The rear corner of each wing film on a 1 g aircraft hangs on an upright pin. The film must slide sideways and tilt a little, yet never climb off or drop down the pin. One collar goes above the film and one below.

- Pin: 0.4 mm carbon rod; collars are glued to it
- Film: 20 micron nylon, with a slot 0.45 mm wide and 2.25 mm long round the pin
- Space between the two collars: 0.55 mm, set at assembly
- Force along the pin: at most 0.02 N
- The film moves at 35 beats a second and must not be cut or snagged.
- Four per aircraft, 80 a year

A broad, smooth face is what keeps a slotted film on its pin. The flange is 2.2 mm across and its flat face 2.0 mm, so the face overlaps the 0.45 mm slot by almost 0.8 mm on each side wherever the film slides. At 0.3 mm thick it is stiff enough for 0.02 N and still light.

The tilting film and the end of its slot rub across the rim at every beat, and a sharp square corner there could cut or snag the film. The rim's edge on the film side is therefore rounded to a 0.1 mm radius and left free of burrs.

The flange alone would give a short glue joint that could set crooked. A neck behind it brings the length on the pin to 0.75 mm, with a bond of about π × 0.4 × 0.75 = 0.9 mm². The neck tapers from 1.0 to 0.8 mm, on the side away from the film. The bore is 0.45 mm, which slides over the pin and leaves room for glue.

ABS turns cleanly from rod and glues readily. The same piece serves above and below the film, turned over, so one lathe setting makes all 80.

The part in build123d (millimetres):

```python
"""Collar."""

from build123d import *

PLAY = 0.05  # running fits, glued seats and end float
EDGE_BREAK = 0.1
WING_PIN_D = 0.4
WING_PIN_HOLE = WING_PIN_D + PLAY
COLLAR_D = 2.2
COLLAR_T = 0.3
COLLAR_NECK_D = 0.8
COLLAR_L = 0.75
COLLAR_RIM_R = 0.1  # the film rubs across this edge, so it is also left free of burrs
COLLAR_PROFILE = [(COLLAR_D / 2, 0), (COLLAR_D / 2, COLLAR_T), (COLLAR_NECK_D / 2 + EDGE_BREAK, COLLAR_T), (COLLAR_NECK_D / 2, COLLAR_L)]
profile = COLLAR_PROFILE
bore = WING_PIN_HOLE
recess = None

with BuildPart() as part:
    with BuildSketch(Plane.XZ):
        Polygon((bore / 2, 0), *profile, (bore / 2, profile[-1][1]), align=None)
    revolve(axis=Axis.Z)
    # The film side is z = 0; its outer edge is the longest there
    fillet(part.edges().group_by(Axis.Z)[0].sort_by(SortBy.LENGTH)[-1], COLLAR_RIM_R)
    if recess:
        with Locations((0, 0, profile[-1][1])):
            Hole(recess[0] / 2, recess[1])

result = part.part
```
